A castor under a robot's corner pushes up on a flat steel shelf that sticks out from an upright bulkhead. This part braces the shelf's outer edge against the bulkhead. Measure from the corner where the bulkhead's face meets the shelf's top. The shelf reaches 135 mm out and has a slot 20.3 x 3.3 for this part, centred 83 out. A folded brim on the bulkhead hangs over the place, its underside 91.9 up. The heads of the castor's screws come within 9.5 mm of the part's inner face. At worst, with a warped rack resting on one point, the part takes 1.7 kN upward, 104 mm out. The shop welds the frame, and 400 are needed a year.

The load bends this piece like a short bracket, most at the bulkhead and not at all beyond the castor. It is therefore a tapered plate: 83 high at the root, level for 20 mm, then sloping to 12 at its end, 132 out.

At the root the moment is 1,700 N x 104 mm = 177 N m. A section 3.04 x 83 has a modulus of 3,490 mm³, so the stress is 51 MPa, and it stays below that along the slope. S235 plate is ample, even if the shelf itself helps with nothing.

Laser cutting gives the outline and the one tab that sets the piece in the shelf's slot. The top stays 9 below the brim, so the gusset can be slid in under it, lifted over its slot and dropped before it is welded along both edges.

CAD program (CadQuery, mm):

```python
"""Shelf gusset.

x runs outward from the robot's middle and y up from the floor, so the corner of bulkhead and shelf lies at (BAY_Y, SHELF_Z) = (213.04, 112.76).
"""

import cadquery as cq

SKIN = 1.52
FRAME_T = 3.04
PLATE_T = 4.76
LEDGE_Z = 214
DECK_Z = LEDGE_Z - SKIN
CEILING_Z = DECK_Z - PLATE_T
BULKHEAD_Y = 210
BAY_Y = BULKHEAD_Y + FRAME_T
CASTOR = (212, 296)
CASTOR_H = 108
TAB_L = 20
TAB_H = 2.8


def mirrored(half):
    """An outline from its right half."""
    return [*half, *[(-x, y) for x, y in reversed(half)]]


SHELF_Z = CASTOR_H + PLATE_T

# these locate the plates for welding
tabs = (
    cq.Workplane("XY", origin=(CASTOR[1], SHELF_Z, 0))
    .polyline(mirrored([(TAB_L / 2 - 1, -TAB_H), (TAB_L / 2, 1 - TAB_H), (TAB_L / 2, 0)]))
    .close()
    .extrude(FRAME_T)
)

gusset = (
    cq.Workplane("XY")
    .polyline([(BAY_Y, SHELF_Z), (345, SHELF_Z), (345, SHELF_Z + 12), (BAY_Y + 20, CEILING_Z - 12), (BAY_Y, CEILING_Z - 12)])
    .close()
    .extrude(FRAME_T)
    .union(tabs)
)

result = gusset
```
